Each wheel of a 270 kg robot sits on a trailing or leading arm; this is the arm's long member. Measure from the axle's centre toward the suspension pivot, 460.6 mm away.

- At the axle: an aluminium boss, 52 mm in diameter, lying across the arm.
- At the pivot: an aluminium root with a socket of 44.54 mm bore, from 360.6 to 426.6 mm. A 10 mm cross hole passes through it horizontally at 410.6 mm.
- On top: three M3 cable clips, at 170, 255 and 340 mm.
- Load: 1.7 kN upward at the wheel when it lands, 118 mm to the side of the arm.
- Braking: up to 230 N m about the axle, since the boss carries the brake caliper.
- Mud, stones and rain.

The year's need is 160.

The arm bends most where it enters the socket: 1.7 kN × 0.361 m = 613 N m, and up to 613 + 230 = 843 N m if it lands with the brake on. A weld there would soften the aluminium, so I use a shrink fit at that end and weld only at the boss, where landing adds just 44 N m to the brake's 230. Those 274 N m make 37 MPa in the tube beside the weld, where the softened metal still bears about 110.

Tube of 45 mm with an 8 mm wall, in 6061-T6, has 7.15 cm³ at the turned seat. That makes 86 MPa on landing and 118 MPa with the brake on, against 240 for the unwelded metal. The wheel's offset adds 200 N m of twist, only 14 MPa.

The seat is turned to 44.6 mm, 0.06 over the socket, for 67 mm, and runs out to full diameter over 8 mm. The cross hole is reamed through both walls. Being horizontal, it lies at the neutral height for the vertical load. Leave it out until the root is shrunk on and cold, then drill and ream both parts in one go: two holes finished apart would not line up for their pin.

The other end is coped to the 52 mm boss. The M3 threads go through the top wall.

CAD program (build123d, mm):

```python
"""Arm tube. Along x from the axle, coped for its boss, which lies along y."""

import math
from collections import namedtuple
from build123d import *

TRACK, WHEELBASE, TYRE_R = 1240, 1500, 295
SWIVEL_Z = 710
BEAM_Y = 760
KINGPIN_X, KINGPIN_RISE, KINGPIN_TILT = 315, 26, 15
FOOT_Y = 205
FOOT_Z = 360
LEAN_SLOPE = 45
UP, DOWN = (0, 0, 1), (0, 0, -1)
PITCH = {3: 0.5, 4: 0.7, 5: 0.8, 6: 1, 8: 1.25, 10: 1.5, 12: 1.75, 16: 2}
Bore = namedtuple("Bore", "at way d depth kind pitch")  # kind: drill, flat, ream, tap (through) or blind tap
Round = namedtuple("Round", "r z radius")  # a filleted inside corner of a turned profile


def sin(degrees):
    return math.sin(math.radians(degrees))


def cos(degrees):
    return math.cos(math.radians(degrees))


def tan(degrees):
    return math.tan(math.radians(degrees))


def grid(xs, ys):
    return [(x, y) for x in xs for y in ys]


def frame(origin, z=UP, x=None):
    return Plane(origin, x_dir=x, z_dir=z).location


def point(place, *spot):
    return (place * Pos(*spot)).position


def heading(place, way):
    return point(place, *way) - place.position


def outline(corners):
    """A face through corners (x, y) or (x, y, radius)."""
    face = Face(Wire.make_polygon([c[:2] for c in corners]))
    for x, y, radius in (c for c in corners if len(c) == 3):
        face = face.fillet_2d(radius, [face.vertices().sort_by_distance((x, y, 0))[0]])
    return face if face.normal_at().Z > 0 else -face


def chamfered(profile):
    """The corners of a turned profile; (r, z, size) is a chamfered one."""
    corners = []
    for k, corner in enumerate(profile):
        if len(corner) == 2 or isinstance(corner, Round):
            corners.append(corner)
            continue
        r, z, size = corner
        for other in (profile[k - 1], profile[(k + 1) % len(profile)]):
            share = size / math.dist((r, z), other[:2])
            corners.append((r + (other[0] - r) * share, z + (other[1] - z) * share))
    return corners


def half_section(profile):
    return Plane.XZ * outline(chamfered(profile))


def bores(spots, z, d, depth, kind="drill", way=DOWN, pitch=None):
    return [Bore(Vector(x, y, z), Vector(way), d, depth, kind, pitch or PITCH.get(d)) for x, y in spots]


def bore(at, way, d, depth, kind="drill"):
    return [Bore(Vector(at), Vector(way).normalized(), d, depth, kind, PITCH.get(d))]


def drill(holes):
    """Cuts holes in the part being built. A blind thread has two pitches of core hole and the drill's point under it."""
    cutters = []
    for hole in holes:
        r, above = hole.d / 2, 1.5
        profile = [(0, -above), (r, -above), (r, hole.depth), (0, hole.depth)]
        if hole.kind == "blind tap":
            core, floor = r - hole.pitch / 2, hole.depth + 2 * hole.pitch
            profile[3:] = [(core, hole.depth), (core, floor), (0, floor + core / tan(59))]
        cutters.append(frame(hole.at, hole.way) * Solid.revolve(half_section(profile), 360, Axis.Z))
    add(cutters, mode=Mode.SUBTRACT)


CARTRIDGE_L = 90
KINGPIN = Vector(KINGPIN_X, -BEAM_Y, SWIVEL_Z + KINGPIN_RISE)
KINGPIN_WAY = Vector(-sin(KINGPIN_TILT), 0, cos(KINGPIN_TILT))
FOOT_AT, LEAN_WAY = Vector(TRACK / 2, -FOOT_Y, FOOT_Z), Vector(0, cos(LEAN_SLOPE), sin(LEAN_SLOPE))
LEG_DROP = (KINGPIN - FOOT_AT).dot(KINGPIN_WAY)
LEG_RUN = FOOT_AT - KINGPIN + KINGPIN_WAY * LEG_DROP
LEG = frame(KINGPIN, KINGPIN_WAY, LEG_RUN)
LEG_R = 210
LEG_BEND = 56
HEAD_FACE = 48
FOOT_FACE = 46
LEG_THIGH = LEG_RUN.length - LEG_DROP / tan(LEG_BEND) - LEG_R * tan(LEG_BEND / 2) - HEAD_FACE
LEG_ARC = LEG_R * math.radians(LEG_BEND)
LEG_SHIN = LEG_DROP / sin(LEG_BEND) - LEG_R * tan(LEG_BEND / 2) - FOOT_FACE
LEG_L = LEG_THIGH + LEG_ARC + LEG_SHIN


def along_leg(s):
    """The place s along the leg tube from its head: x along it, y inboard."""
    turn = math.degrees(min(max(s - LEG_THIGH, 0), LEG_ARC) / LEG_R)
    return Pos(min(s, LEG_THIGH), 0, -LEG_R) * Rot(0, turn, 0) * Pos(max(s - LEG_THIGH - LEG_ARC, 0), 0, LEG_R)


SHIN_WAY = heading(LEG * along_leg(LEG_L), (1, 0, 0))
KNUCKLE_TOP = 50
LEVER_T = 10
FLANGE_T = 13
FLANGE_GAP = 2
FLANGE_LOW = -FLANGE_GAP - FLANGE_T
FOOT = frame(FOOT_AT - LEAN_WAY * CARTRIDGE_L / 2, LEAN_WAY, -SHIN_WAY)
LEAN = frame(FOOT.position, LEAN_WAY, (1, 0, 0))
KNUCKLE = LEAN * Pos(0, 0, FLANGE_LOW - LEVER_T - KNUCKLE_TOP)
ARM_D, ARM_WALL, ARM_TIP = 45, 8, 19
BOSS_D = 52
AXLE_AT = Vector(TRACK / 2, -WHEELBASE / 2, TYRE_R)
ARM_SPAN = KNUCKLE.position - AXLE_AT
ARM_CLIP_XS, PLUG_X = (170, 340), 255
SOCKET_FLOOR = 34
SOCKET_MOUTH = 100
CROSS_PIN = (10, 55)
CROSS_PIN_AT = 50
ARM_SEAT_D, ARM_SEAT_START, ARM_END = ARM_D - 0.4, ARM_SPAN.length - SOCKET_MOUTH - 1, ARM_SPAN.length - SOCKET_FLOOR
ARM_TUBE = [(ARM_D / 2 - ARM_WALL, ARM_TIP), (ARM_D / 2, ARM_TIP), (ARM_D / 2, ARM_SEAT_START - 8), (ARM_SEAT_D / 2, ARM_SEAT_START), (ARM_SEAT_D / 2, ARM_END, 1), (ARM_D / 2 - ARM_WALL, ARM_END)]
ARM_HOLES = bores(grid((*ARM_CLIP_XS, PLUG_X), (0,)), ARM_D / 2, 3, ARM_WALL + 0.5, "tap")
ARM_PIN_HOLE = bore((ARM_SPAN.length - CROSS_PIN_AT, ARM_D / 2, 0), (0, -1, 0), CROSS_PIN[0], ARM_D, "ream")

with BuildPart() as tube:
    revolve(Rot(0, 90, 0) * half_section(ARM_TUBE), axis=Axis.X)
    Cylinder(BOSS_D / 2, 2 * ARM_D, rotation=(90, 0, 0), mode=Mode.SUBTRACT)
    drill(ARM_HOLES + ARM_PIN_HOLE)

result = tube.part
```
